Enclose the sides and top of an upright drive whose slide has to come out past its cover. x is from the middle, y back from the machine's front, and heights are from the bench.

The fixed back plate is 100 wide, y 432 to 442, and its top is at 572.8 with corners of radius 10. It has M3 threads on top at x ±25 and in each side at heights 515 and 540, all at y 437. The fixed foot plate is 100 wide, from height 311 to 323, with M3 threads in each side at y 382 and 398, height 317. A flat front sheet will close the cover at y 372. The motor's end is at 571.

Moving parts: a saddle 110 wide, its front at y 409, between heights 337 and 497; and side plates with inner faces at x ±55, from y 365 to 419.

100 a year; it is on show.

One strip of 1.2 mm DC01 makes both sides and the top. It is cut by laser, and its two shoulders are rolled to 10 mm inside, to follow the back plate's corners. Mild steel lets the front sheet be welded on and ground flush, and powder coat then hides the seam.

The inside is 100.8 mm wide, 0.4 mm a side over the plates, which allows for weld distortion and paint. Outside it is 103.2 mm, so the moving side plates pass at 3.4 mm.

The saddle is wider than the cover. So the rear of each side is cut away behind y 407 up to height 506, which clears the saddle by 2 mm in front and 9 mm above. Above the cut the sides run back to the plate at full depth, and hold there with two screws each.

Ten M3 clearance holes match the threads. The top lies on the back plate and leaves 1.8 mm over the motor.

The model, in CadQuery:

```python
"""Z cover wrap."""

import cadquery as cq

THIN = 1.2
SHELL_PLAY = 0.4  # a side, round all that goes into a welded and coated shell
Z_W, Z_FRONT, Z_SEAT, Z_PLATE_T, Z_BOTTOM, Z_TOP = 100, 372, 432, 10, 311, 574
Z_CAP_R = 10  # inside the cap's shoulders, the least that the rolls give
CAP_SCREW_X = 25
Z_COVER_EDGE = 407
Z_COVER_STEP = 506
Z_COVER_SCREWS = [(382, Z_BOTTOM + 6), (398, Z_BOTTOM + 6), (Z_SEAT + 5, 515), (Z_SEAT + 5, 540)]  # as y and z
CLEAR = {3: 3.4, 4: 4.5, 5: 5.5, 6: 6.6, 8: 9}

Z_BACK = Z_SEAT + Z_PLATE_T
CAP_SCREWS = [(x, Z_SEAT + Z_PLATE_T / 2) for x in (-CAP_SCREW_X, CAP_SCREW_X)]
Z_COVER_X = Z_W / 2 + SHELL_PLAY + THIN


def arch(half, top, radius):
    """A block from the cover's front to its back, with round shoulders."""
    return (
        cq.Workplane("XY", origin=(-half, Z_FRONT, Z_BOTTOM))
        .box(2 * half, Z_BACK - Z_FRONT, top - Z_BOTTOM, centered=False)
        .edges("|Y and >Z")
        .fillet(radius)
    )


half = Z_COVER_X
wrap = arch(half, Z_TOP, Z_CAP_R + THIN).cut(arch(half - THIN, Z_TOP - THIN, Z_CAP_R))

# the saddle's way
saddle_way = (
    cq.Workplane("XY", origin=(-half, Z_COVER_EDGE, Z_BOTTOM - 10))
    .box(2 * half, Z_BACK + 10 - Z_COVER_EDGE, Z_COVER_STEP - Z_BOTTOM + 10, centered=False)
    .edges("|X")
    .fillet(3)
)
wrap = wrap.cut(saddle_way)

cap_holes = (
    cq.Workplane("XY", origin=(0, 0, Z_TOP))
    .pushPoints(CAP_SCREWS)
    .circle(CLEAR[3] / 2)
    .extrude(-THIN)
)
side_holes = (
    cq.Workplane("YZ", origin=(-half, 0, 0))
    .pushPoints(Z_COVER_SCREWS)
    .circle(CLEAR[3] / 2)
    .extrude(2 * half)
)

result = wrap.cut(cap_holes).cut(side_holes)
```
